- Keeps four hydraulic hoses in a neat row along the back of a model excavator's boom.
- Hoses: 4 mm outside, nylon, 2.5 and 7.5 mm either side of the boom's middle. They are fitted before their end fittings go on.
- Boom's back: painted steel, 40 mm wide, either flat or curved lengthwise to 130 mm radius.
- It has M2 threads, 2 mm deep, 13 mm either side of the middle. The screws are 5 mm long with heads 3.8 mm across.
- The hoses must not be pinched; they carry up to 95 bar at times and move a little when the boom does.
- Thin lamp leads lie over the outer hoses.
- Three on each machine, 600 a year. Sand and oil.

Since the hoses go in before their fittings, the clamp can be one closed piece with four holes and no loose cap. The holes are 4.2 mm, so they guide without pinching. Printed in powder they can come out 0.2 mm smaller, which would leave the hoses no play, so a 4.2 mm drill is run through each hole first.

At 5 mm between lanes, 0.8 mm of material remains from hole to hole. That is thin, but hardly loaded, and nylon powder prints it without supports. PA12 also stands oil and is kind to the hoses. A mould with four side cores wouldn't pay at 600 a year.

Each hole's middle is 3.4 mm above the boom, which leaves a 1.3 mm floor that keeps the hoses off the paint. The roof is 1.5 mm thick. The lamp leads cross its front and rear edges, which could chafe them if they were sharp, so the roof is rounded to 0.5 mm all round.

The ears are 3 mm thick, so the 5 mm screws use the whole 2 mm of thread. The raised middle ends 0.2 mm short of the screw heads. Only 5 mm long, the clamp can keep a flat base: on the 130 mm curve it misses by 0.02 mm.

CAD program (build123d, mm):

```python
"""Hose clamp."""

import math
from build123d import *

HOSE_D = 4
HOSE_LANES = (-7.5, -2.5, 2.5, 7.5)
HOSE_LIFT = 3.4
HOSE_SCREW = 13


def polar(radius, degrees, centre=(0, 0)):
    return centre[0] + radius * math.cos(math.radians(degrees)), centre[1] + radius * math.sin(math.radians(degrees))


def heading(a, b):
    return math.degrees(math.atan2(b[1] - a[1], b[0] - a[0]))


def turning(a, b, c):
    return (heading(b, c) - heading(a, b) + 180) % 360 - 180


def path(points, closed=False):
    """Lines through (x, y) points; a third number rounds that corner."""
    corners, edges = [], []
    for k, p in enumerate(points):
        if len(p) < 3:
            corners.append([p])
            continue
        a, c = points[k - 1], points[(k + 1) % len(points)]
        turn = turning(a, p, c)
        back = p[2] * math.tan(math.radians(abs(turn) / 2))
        middle = polar(math.hypot(back, p[2]) - p[2], heading(a, p) + turn / 2 + math.copysign(90, turn), p)
        corners.append([polar(back, heading(p, a), p), middle, polar(back, heading(p, c), p)])
    for k, corner in enumerate(corners):
        if len(corner) == 3:
            edges.append(Edge.make_three_point_arc(*corner))
        if closed or k + 1 < len(corners):
            edges.append(Edge.make_line(corner[-1], corners[(k + 1) % len(corners)][0]))
    return Wire(edges)


def outline(points):
    """A face inside those points, looking up +Z."""
    area = sum(a[0] * b[1] - b[0] * a[1] for a, b in zip(points, points[1:] + points[:1]))
    return Face(path(points if area > 0 else points[::-1], closed=True))


with BuildPart() as clamp:
    with BuildSketch(Plane.XZ):
        add(outline([(-16, 0), (16, 0), (16, 3), (10.9, 3), (10.9, 7), (-10.9, 7), (-10.9, 3), (-16, 3)]))
        with Locations(*[(x, HOSE_LIFT) for x in HOSE_LANES]):
            Circle(HOSE_D / 2 + 0.1, mode=Mode.SUBTRACT)
    extrude(amount=2.5, both=True)
    fillet(clamp.edges().group_by(Axis.Z)[-1], 0.5)  # the lamp leads cross the roof's front and rear edges
    with Locations((-HOSE_SCREW, 0), (HOSE_SCREW, 0)):
        Hole(1.1)

result = clamp.part
```
